This part ties a robot's elbow gearbox to its telescopic forearm. Datum: x from the elbow axis, y from the arm's middle plane, in mm.

Below it:
- Gear case: M6 at x ±36, y -31 and -67. Two 5 mm dowels at x 0, y -31 and -67; their spacing varies by ±0.07.
- Bearing cheek: M6 at x ±36, y 32.
- Forearm sleeve, x -128 to 56 and 49 wide: M4 at x -92, -60 and 18, y ±21.

Above it:
- Gearmotor at (-18, 5): pilot 16 x 1, four M3 threads on a 26 circle at 45°. Its 8 mm shaft passes down to a pinion with 319 N of side load, more than its own bearings should take.
- Square tube round the motor, tied down by M4 screws at (-18 ±17, ±17).
- Cable clip: M3 at (22, 11).

The elbow gives 90 Nm, 150 at peak. Ten a year.

The neighbours below share one plane and those above another, so a flat plate does it: 6061-T6, 6 mm thick, laser-cut. It is 52 mm wide over the sleeve and spreads to 112 mm over the gearbox.

Two dowels in two round holes would jam, as their spacing varies by ±0.07. One hole is reamed to 5 mm. The other is a slot, 5.02 x 6, that points at the first. It gives ±0.5 along the line and almost nothing across it, so the gearbox can't turn. The slot ends 3 mm from the plate's edge.

Under the motor's pilot recess, 16 x 1.2, the plate has a reamed 10 mm seat for a plain bush. It carries the shaft right next to the pinion and spares the gearhead. Hole, slot, seat and recess are cut in one set-up, so they agree.

The sleeve's screws are countersunk from above and the motor's from below. The tube's tie screws thread into the plate.

CAD program (FreeCAD, mm):

```python
"""Bridge."""

import math
import FreeCAD as App
import Part
from FreeCAD import Vector

CLEAR = {2: 2.4, 3: 3.4, 4: 4.5, 5: 5.5, 6: 6.6, 8: 9, 10: 11}
CASE_R = 56
CASE_T = 48
CASE_Y = 25
CASE_FEET, CASE_DOWELS, CHEEK_FEET = [(x, z) for x in (-36, 36) for z in (6, 42)], [(0, 6), (0, 42)], (-36, 36)
DOWEL_SLOT = (5.02, 6)  # wide, long: it takes the second dowel, and points at the first
CHEEK_T = 14
SLEEVE_X = (-128, 56)
BRIDGE_T = 6
BRIDGE_W = 52
SLEEVE_SCREWS = [(x, s * 21) for x in (-92, -60, 18) for s in (-1, 1)]
PINION_AT = (-18, 5)
PINION_BUSH, PILOT_RECESS = (8, 10, 5), (16, 1.2)  # bore, across, long: it bears the shaft next to the pinion, under the recess for the gearhead's pilot
TOWER_SCREWS = 17
CLIP_SCREW = 21
EXTENSION_COUPLING = (22, 32)
GEARHEAD_SCREW_R = 13


def polar(r, degrees):
    return r * math.cos(math.radians(degrees)), r * math.sin(math.radians(degrees))


def around(r, count, start=0):
    return [polar(r, start + 360 * k / count) for k in range(count)]


def grid(half_x, half_y=None, x=0, y=0):
    return [(x + u * half_x, y + v * (half_y or half_x)) for u in (-1, 1) for v in (-1, 1)]


def outline(corners):
    """A face from corners (x, y, radius)."""
    ends, edges = [], []
    for before, here, after in zip(corners[-1:] + corners, corners, corners[1:] + corners[:1]):
        p, r = Vector(here[0], here[1], 0), here[2]
        a = (Vector(before[0], before[1], 0) - p).normalize()
        b = (Vector(after[0], after[1], 0) - p).normalize()
        half = a.getAngle(b) / 2
        middle = p + (a + b).normalize() * (r / math.sin(half) - r)
        ends.append((p + a * (r / math.tan(half)), middle, p + b * (r / math.tan(half))))
    for (start, middle, end), following in zip(ends, ends[1:] + ends[:1]):
        edges.append(Part.Arc(start, middle, end).toShape())
        edges.append(Part.LineSegment(end, following[0]).toShape())
    return Part.Face(Part.Wire(edges))


def holes(points, d, depth):
    """Holes down from the top of the bridge."""
    return [Part.makeCylinder(d / 2, depth, Vector(x, y, BRIDGE_T - depth)) for x, y in points]


def sunk(points, m, depth, z, way=1):
    """Clearance holes for ISO 10642 heads."""
    head, r = 1.12 * m, CLEAR[m] / 2
    sink = head - r
    down = Vector(0, 0, -way)
    tools = []
    for x, y in points:
        tools.append(Part.makeCone(head, r, sink, Vector(x, y, z), down))
        tools.append(Part.makeCylinder(r, depth - sink, Vector(x, y, z - way * sink), down))
    return tools


def gearbox_feet(way):
    """Where the feet of case and cheek meet their plate, from the pivot; way is -1 upside down."""
    return [(way * x, -CASE_Y - z) for x, z in CASE_FEET] + [(way * x, CASE_Y + CHEEK_T / 2) for x in CHEEK_FEET]


GEARBOX_DOWELS = [(x, -CASE_Y - z) for x, z in CASE_DOWELS]


def dowel_seats(t):
    """Through a gearbox's plate: a reamed hole locates the case, and a slot keeps it from turning."""
    (hole, (x, y)), (width, length) = GEARBOX_DOWELS, DOWEL_SLOT
    r, s = width / 2, (length - width) / 2
    a, b = Vector(x + r, y - s, 0), Vector(x + r, y + s, 0)
    c, d = Vector(x - r, y + s, 0), Vector(x - r, y - s, 0)
    slot = Part.Wire([
        Part.LineSegment(a, b).toShape(),
        Part.Arc(b, Vector(x, y + length / 2, 0), c).toShape(),
        Part.LineSegment(c, d).toShape(),
        Part.Arc(d, Vector(x, y - length / 2, 0), a).toShape(),
    ])
    return holes([hole], 5, t) + [Part.Face(slot).extrude(Vector(0, 0, t))]


TOWER_TIES = grid(TOWER_SCREWS, None, PINION_AT[0], 0)
GEARHEAD_SCREWS = around(GEARHEAD_SCREW_R, 4, 45)
EXTENSION_SCREWS = [(PINION_AT[0] + u, PINION_AT[1] + v) for u, v in GEARHEAD_SCREWS]

(x0, x1), w = SLEEVE_X, BRIDGE_W / 2
plate = outline([(x0, -w, 2), (-CASE_R, -w, 6), (-CASE_R, -CASE_Y - CASE_T, 4), (x1, -CASE_Y - CASE_T, 4), (x1, CASE_Y + CHEEK_T, 4), (-48, CASE_Y + CHEEK_T, 4), (-48, w, 6), (x0, w, 2)]).extrude(Vector(0, 0, BRIDGE_T))

tools = holes(gearbox_feet(-1), CLEAR[6], BRIDGE_T)
tools += dowel_seats(BRIDGE_T)
tools += sunk(SLEEVE_SCREWS, 4, BRIDGE_T, BRIDGE_T)
tools += holes([PINION_AT], *PILOT_RECESS)
tools += holes([PINION_AT], PINION_BUSH[1], BRIDGE_T)
tools += sunk(EXTENSION_SCREWS, 3, BRIDGE_T, 0, -1)
tools += holes(TOWER_TIES, 4, BRIDGE_T)
tools += holes([(EXTENSION_COUPLING[0], EXTENSION_COUPLING[1] - CLIP_SCREW)], 3, BRIDGE_T)

result = plate.cut(tools).removeSplitter()
Part.show(result)
```
